- One of two handholds on top of a 66 kg outdoor robot. Together they carry it on a hoist, so each takes 370 N upward, which is half the weight and 14% more, at worst at mid-grip.
- Datum: midway between two stainless foot plates, on their top faces. The plates' 5.5 mm holes lie 120 mm apart.
- An M5 screw comes up through each hole and stands 8 mm above the plate.
- A gloved hand needs 25 mm of height under the grip and at least 80 mm of straight length.
- It lives in rain and sun, and gloves and slings rub it.
- Needed: 400 a year.

A sling or a glove would soon wear through a coating, so I use bare 304 rod, bent into a bow and polished after its feet are welded on.

Treat the grip as a beam resting on its two legs: 370 N × 120 mm / 4 = 11.1 N m. A 10 mm rod has a section modulus of 98 mm³, so it sees 113 MPa, against a yield of about 205 MPa.

The rod's centreline rises 32 mm, which leaves 27 mm under the grip. Bends of 16 mm radius leave 88 mm straight between them.

Each leg is tapped M5 from its end, with 10 mm of full thread for the screw's 8 mm. The 10 mm rod leaves 2.5 mm of wall round that thread, so the screws pull directly on the legs as well as on the welds.

The model, in build123d:

```python
"""Handle."""

from build123d import *

UP = (0, 0, 1)
DOWN = (0, 0, -1)
PITCH = {2.5: 0.45, 3: 0.5, 4: 0.7, 5: 0.8, 6: 1, 8: 1.25}
HANDLE_SPAN = 120
HANDLE_RISE = 32
HANDLE_ROD = 10
HANDLE_BEND = 16


def rod(d, length, at, way=UP):
    return Solid.make_cylinder(d / 2, length, Plane(at, z_dir=way))


def drill(d, depth, spots, way=DOWN, point=False):
    for at in spots:
        add(rod(d, depth, at, way), mode=Mode.SUBTRACT)
        if point:
            add(Solid.make_cone(d / 2, 0, 0.3 * d, Plane(Vector(at) + Vector(way) * depth, z_dir=way)), mode=Mode.SUBTRACT)


def tap(d, depth, spots, way=DOWN):
    """Blind tapped holes."""
    drill(round(d - PITCH[d], 2), depth + 2 * PITCH[d], spots, way, point=True)
    drill(d, depth, spots, way)


with BuildPart() as p:
    with BuildLine(Plane.YZ) as way:
        FilletPolyline((-HANDLE_SPAN / 2, 0), (-HANDLE_SPAN / 2, HANDLE_RISE), (HANDLE_SPAN / 2, HANDLE_RISE), (HANDLE_SPAN / 2, 0), radius=HANDLE_BEND)
    with BuildSketch(), Locations((0, -HANDLE_SPAN / 2)):
        Circle(HANDLE_ROD / 2)
    sweep(path=way.line)
    tap(5, 10, [(0, e * HANDLE_SPAN / 2, 0) for e in (-1, 1)], UP)

result = p.part
```
